Two clips hold each capacitor in a motor's terminal box, and one M4 screw with an 8 mm head both tightens a clip and fixes it to the floor. Taking the screw's centre on the floor as datum, the capacitor's axis lies 30.5 mm to one side and 21.1 mm up. The can is nominally 45 mm across and wears a foam sleeve, 2 mm thick and 10 mm wide, to be squeezed by about a third. Under the can the floor dips into a trough 3.5 mm deep, and the box's side wall passes 25.4 mm beyond the can's axis. A can weighs up to 165 g and is shaken by a piston compressor in warm, sometimes damp air. Production takes 200,000 clips a year.

With a single screw, both ends of the clip have to meet under its head. I form a P-shaped loop from 0.8 mm stainless strip, blanked, pierced and bent on a multi-slide. Stainless needs no coating in damp air.

The loop's inside radius is 23.8 mm. That leaves 1.3 mm round a 45 mm can and squeezes the 2 mm foam by a third. Outside it measures 24.6 mm, so it clears the side wall and just rests in the trough.

One end comes from under the can, climbs out of the trough at 15 degrees and lies on the floor. The other drops straight down the can's near side and lies on top of the first, with 0.05 mm between them for the screw to close. The upright part stands 5.9 mm from the screw's centre, clear of its 4 mm head radius.

The strip is 10 mm wide, like the sleeve, and leaves 2.75 mm on each side of the 4.5 mm hole.

The model, in FreeCAD:

```python
"""Strap. A P-clip round a capacitor, drawn shut by a floor screw; the origin is that screw"""

import math
import FreeCAD as App
import Part
from FreeCAD import Vector

DECK_Z = 164.5
FLOOR_SCREWS = [(x, y) for x in (-30, 30) for y in (10, 70)]
SHEET = 0.8
TROUGH_DEEP = 3.5
SPACER_T = 2
CAP_D = 45
CAP_X = 60.5
STRAP_W = 10
STRAP_DIP = 15
LINER_GAP = 1.3
M4_HOLE = 4.5
BOX_Z = DECK_Z + SPACER_T
FLOOR_Z = BOX_Z + SHEET
CAP_Z = FLOOR_Z - TROUGH_DEEP + SHEET + LINER_GAP + CAP_D / 2


def polar(radius, angle):
    return Vector(radius * math.cos(math.radians(angle)), 0, radius * math.sin(math.radians(angle)))


STRAP_R, STRAP_TOE, STRAP_SLIT = CAP_D / 2 + LINER_GAP, 4.2, 0.05
STRAP_CENTRE = Vector(CAP_X - FLOOR_SCREWS[-1][0], 0, CAP_Z - FLOOR_Z)
STRAP_HEEL = STRAP_CENTRE + polar(STRAP_R, -90 - STRAP_DIP)
STRAP_KNEE = STRAP_HEEL.x - (SHEET - STRAP_HEEL.z) / math.tan(math.radians(STRAP_DIP))
STRAP_LEG, STRAP_TOP = STRAP_CENTRE.x - STRAP_R, 2 * SHEET + STRAP_SLIT
BEND_R = 2 * SHEET


def strap_line(out):
    """One face of the sheet from the upper toe round to the lower toe, and its two ends"""
    root = Vector(STRAP_LEG - BEND_R, 0, STRAP_TOP - SHEET + BEND_R)
    knee = Vector(STRAP_KNEE - BEND_R * math.tan(math.radians(STRAP_DIP / 2)), 0, SHEET - BEND_R)
    first = Vector(-STRAP_TOE, 0, STRAP_TOP - SHEET + out)
    last = Vector(-STRAP_TOE, 0, SHEET - out)
    edges = []
    point = first
    for centre, radius, start, end in (
        (root, BEND_R - out, -90, 0),
        (STRAP_CENTRE, STRAP_R + out, 180, -90 - STRAP_DIP),
        (knee, BEND_R - out, 90 - STRAP_DIP, 90),
    ):
        a, b, c = [centre + polar(radius, angle) for angle in (start, (start + end) / 2, end)]
        edges += [Part.LineSegment(point, a).toShape(), Part.Arc(a, b, c).toShape()]
        point = c
    edges.append(Part.LineSegment(point, last).toShape())
    return edges, first, last


inner, inner_first, inner_last = strap_line(0)
outer, outer_first, outer_last = strap_line(SHEET)
upper_toe = Part.LineSegment(outer_first, inner_first).toShape()
lower_toe = Part.LineSegment(inner_last, outer_last).toShape()
profile = Part.Face(Part.Wire(inner + [lower_toe] + outer[::-1] + [upper_toe]))
profile.translate(Vector(0, -STRAP_W / 2, 0))
strap = profile.extrude(Vector(0, STRAP_W, 0))
strap = strap.cut(Part.makeCylinder(M4_HOLE / 2, 2))

result = strap
Part.show(result)
```
